A standard upright motor of 7.5 kW at 1,450 rpm drives a gearbox in both directions through this part, which carries 49.4 N m and has no bearings but the motor's own. Measured downward from the motor's flange face, the motor shaft is 38 mm thick and 80 mm long, with a 10 mm key and an M12 thread in its end; the driven gear, with 36 teeth of module 2.5 and a 15° left-hand helix, lies 76 to 100 mm down on an axis 80.2 mm away and must turn at 26/36 of the speed; a lip seal for a 75 mm shaft sits 5 to 15 mm down and is already fitted when motor and part are lowered through it. Gear oil is sprayed about below the seal and must not reach the motor, nothing may stand above the flange face or lower than 102 mm, and 60 are needed a year.

With only the motor's bearings to run in, the part is a socket that grips the motor shaft, with the pinion cut on its foot. It is turned from 20MnCr5, broached, hobbed and case-hardened; socket, seal track and flanks are then ground.

The 26 teeth are 72.3 mm across, so they pass through the 75 mm seal. A 57 mm neck, 32 mm long, lies below their 61 mm root circle and lets the hob run out before it meets the track.

The helix pushes along the axis with 49.4 / 0.0336 x tan 15° = 390 N, downward in one direction of rotation. A 5 mm web at the socket's floor is therefore screwed against the motor shaft's end. An undercut above it gives the grinding wheel room.

The keyway runs right through for the broach and would let oil climb to the motor. A 47 mm seat in the foot takes a sealing cap that closes it.

The part in FreeCAD (millimetres):

```python
"""Input shaft. A keyed socket, screwed against the end of the IEC 132 shaft, with the helical pinion cut on its foot. It runs in the motor's two bearings alone.

Z runs upward from its foot, which lies 100 below the motor's flange face."""

import FreeCAD as App
import Part
from FreeCAD import Vector
from math import acos, atan2, cos, degrees, dist, hypot, pi, radians, sin, sqrt, tan


def polar(radius, angle, centre=(0, 0)):
    return centre[0] + radius * cos(radians(angle)), centre[1] + radius * sin(radians(angle))


def heading(start, end):
    return degrees(atan2(end[1] - start[1], end[0] - start[0]))


def meshed(centre, teeth, mate_centre, mate_teeth, mate_turn):
    """The turn at which a gear's teeth lie in the gaps of its mate."""
    toward = heading(mate_centre, centre)
    return (toward + 180 + 180 / teeth + (toward - mate_turn) * mate_teeth / teeth) % (360 / teeth)


KEY_10 = (10, 8, 5, 3.3)
INPUT_SEAL = (75, 95, 10)
SEALING_CAP = (47, 7)
END_WASHER = (13, 35, 5)
KEYWAY_ROOT = 0.6
SHOULDER_ROOT = 1
TOP = 750
TOP_COVER_SEAT = 734
MOTOR_AT = (-182, 0)
MOTOR_SHAFT_D, MOTOR_SHAFT_LENGTH = 38, 80
PRESSURE_ANGLE, FLANK_PLAY = 20, 0.06
INPUT_MODULE, HELIX, INPUT_PAIR = 2.5, 15, (26, 36)
CHANGE_MODULE = 3
FAST_PAIR = (31, 31)
FINAL_MODULE = 4
FINAL_PAIR = (18, 52)
INPUT_FACE = 24
INPUT_CENTRES = INPUT_MODULE * sum(INPUT_PAIR) / 2 / cos(radians(HELIX))
CHANGE_CENTRES = CHANGE_MODULE * sum(FAST_PAIR) / 2
FIRST_AT = polar(INPUT_CENTRES, 203, MOTOR_AT)
THIRD_AT = polar(FINAL_MODULE * sum(FINAL_PAIR) / 2, 193)
SECOND_AT = polar(CHANGE_CENTRES, heading(FIRST_AT, THIRD_AT) + degrees(acos(dist(FIRST_AT, THIRD_AT) / 2 / CHANGE_CENTRES)), FIRST_AT)
FIRST_SPLINE = (8, 36, 40, 7)
TRIPLE_TURN = heading(FIRST_AT, SECOND_AT)
TRIPLE_STAGGER = 180 / FIRST_SPLINE[0]  # half the pitch of the splines on the driven gear's shaft
FIRST_TURN = TRIPLE_TURN + TRIPLE_STAGGER
TOP_COVER_THICK = 11
HELICAL_Z = 650
INPUT_HUB_D, INPUT_NECK, INPUT_LENGTH = 60, (57, INPUT_FACE, 56), TOP_COVER_SEAT + TOP_COVER_THICK - HELICAL_Z  # the hob runs out in the neck: diameter, from, to
INPUT_FLOOR, INPUT_WEB, INPUT_RELIEF = TOP - MOTOR_SHAFT_LENGTH - HELICAL_Z, (26, 5), (39, 3)  # the socket's floor: its web and its undercut: bore, length


def keyway(shaft, key, length):
    depth = shaft / 2 + key[3]
    slot = Part.makeBox(depth, key[0], length, Vector(0, -key[0] / 2, 0))
    roots = [e for e in slot.Edges if abs(e.CenterOfMass.x - depth) < 1e-6 and abs(e.Length - length) < 1e-6]
    return slot.makeFillet(KEYWAY_ROOT, roots)


def pitch_radius(module, teeth, helix=0):
    return module * teeth / 2 / cos(radians(helix))


def tooth_flank(module, teeth, helix=0):
    """Radius and angle from the tooth's middle, root to tip, as the hob's rounded corner and straight flank generate them."""
    radius, slope, corner, stretch = pitch_radius(module, teeth, helix), radians(PRESSURE_ANGLE), 0.2 * module, 1 / cos(radians(helix))
    half, centre_depth = pi * module / 4 - FLANK_PLAY, 1.25 * module - corner
    centre = half + centre_depth * tan(slope) + corner / cos(slope)
    hob = [(centre - corner * cos(n), centre_depth + corner * sin(n), n) for n in map(radians, (90, 68, 50, 38, 29))]
    spread_squared = 1 + 1 / (tan(slope) * stretch) ** 2
    tip = (radius - sqrt(radius ** 2 + spread_squared * ((radius + module) ** 2 - radius ** 2))) / spread_squared
    hob += [(half + depth * tan(slope), depth, slope) for depth in (0.9 * module, 0.5 * module, 0, tip / 2, tip)]
    flank = []
    for along, depth, normal in hob:
        aside = -depth / tan(normal) / stretch
        flank.append((hypot(radius - depth, aside), degrees(atan2(aside, radius - depth) + (along * stretch - aside) / radius)))
    return flank


def spline(points):
    curve = Part.BSplineCurve()
    curve.interpolate(points)
    return curve.toShape()


def gear_section(module, teeth, helix, turn):
    flank = tooth_flank(module, teeth, helix)
    (root, root_angle), pitch, edges = flank[0], 360 / teeth, []
    for k in range(teeth):
        middle = turn + k * pitch
        rising, falling = ([Vector(*polar(r, middle + side * a), 0) for r, a in flank] for side in (-1, 1))
        edges += [spline(rising),
                  Part.Arc(rising[-1], Vector(*polar(flank[-1][0], middle), 0), falling[-1]).toShape(),
                  spline(falling[::-1]),
                  Part.Arc(falling[0], Vector(*polar(root, middle + pitch / 2), 0), Vector(*polar(root, middle + pitch - root_angle), 0)).toShape()]
    return Part.Wire(edges)


def gear_rim(module, teeth, face, turn, helix):
    twist = degrees(face * tan(radians(helix)) / pitch_radius(module, teeth, helix))
    spine = Part.Wire(Part.makeLine(Vector(0, 0, 0), Vector(0, 0, face)))
    guide = Part.Wire(Part.makeHelix(360 / twist * face, face, 1).Edges)
    sweep = Part.BRepOffsetAPI.MakePipeShell(spine)
    sweep.setAuxiliarySpine(guide, True, 0)
    sweep.add(gear_section(module, teeth, helix, turn - twist / 2))
    sweep.build()
    sweep.makeSolid()
    return sweep.shape()


def input_shaft_socket():
    (neck, start, end), (hole, web), (relief, width) = INPUT_NECK, INPUT_WEB, INPUT_RELIEF
    cap, cap_end = SEALING_CAP
    washer, web_start = END_WASHER[1] + 2, INPUT_FLOOR - web
    seal, bore, edge = INPUT_SEAL[0], MOTOR_SHAFT_D, 0.8
    section = [
        # outside, upward
        (INPUT_HUB_D / 2, 0), (INPUT_HUB_D / 2, start),
        (neck / 2, start), (neck / 2, end),
        (seal / 2 - edge, end), (seal / 2, end + edge),
        (seal / 2, INPUT_LENGTH - edge), (seal / 2 - edge, INPUT_LENGTH),
        # inside, downward
        (bore / 2 + edge, INPUT_LENGTH), (bore / 2, INPUT_LENGTH - edge),
        (bore / 2, INPUT_FLOOR + width), (relief / 2, INPUT_FLOOR + width),
        (relief / 2, INPUT_FLOOR),
        (hole / 2 + edge, INPUT_FLOOR), (hole / 2, INPUT_FLOOR - edge),
        (hole / 2, web_start + edge), (hole / 2 + edge, web_start),
        (washer / 2, web_start),
        (washer / 2, cap_end + edge), (washer / 2 + edge, cap_end),
        (cap / 2, cap_end),
        (cap / 2, edge), (cap / 2 + edge, 0),
    ]
    points = [Vector(x, 0, z) for x, z in section]
    profile = Part.Face(Part.makePolygon(points + points[:1]))
    socket = profile.revolve(Vector(0, 0, 0), Vector(0, 0, 1), 360)
    shoulders = [e for e in socket.Edges if isinstance(e.Curve, Part.Circle) and abs(e.Curve.Radius - neck / 2) < 1e-6]
    return socket.makeFillet(SHOULDER_ROOT, shoulders)


socket = input_shaft_socket()
turn = meshed(MOTOR_AT, INPUT_PAIR[0], FIRST_AT, INPUT_PAIR[1], FIRST_TURN)
shaft = gear_rim(INPUT_MODULE, INPUT_PAIR[0], INPUT_FACE, turn, HELIX)
shaft = shaft.cut(Part.makeCylinder(INPUT_NECK[0] / 2, INPUT_FACE))
shaft = shaft.fuse(socket).removeSplitter()
shaft = shaft.cut(keyway(MOTOR_SHAFT_D, KEY_10, TOP - HELICAL_Z))

result = shaft
Part.show(result)
```
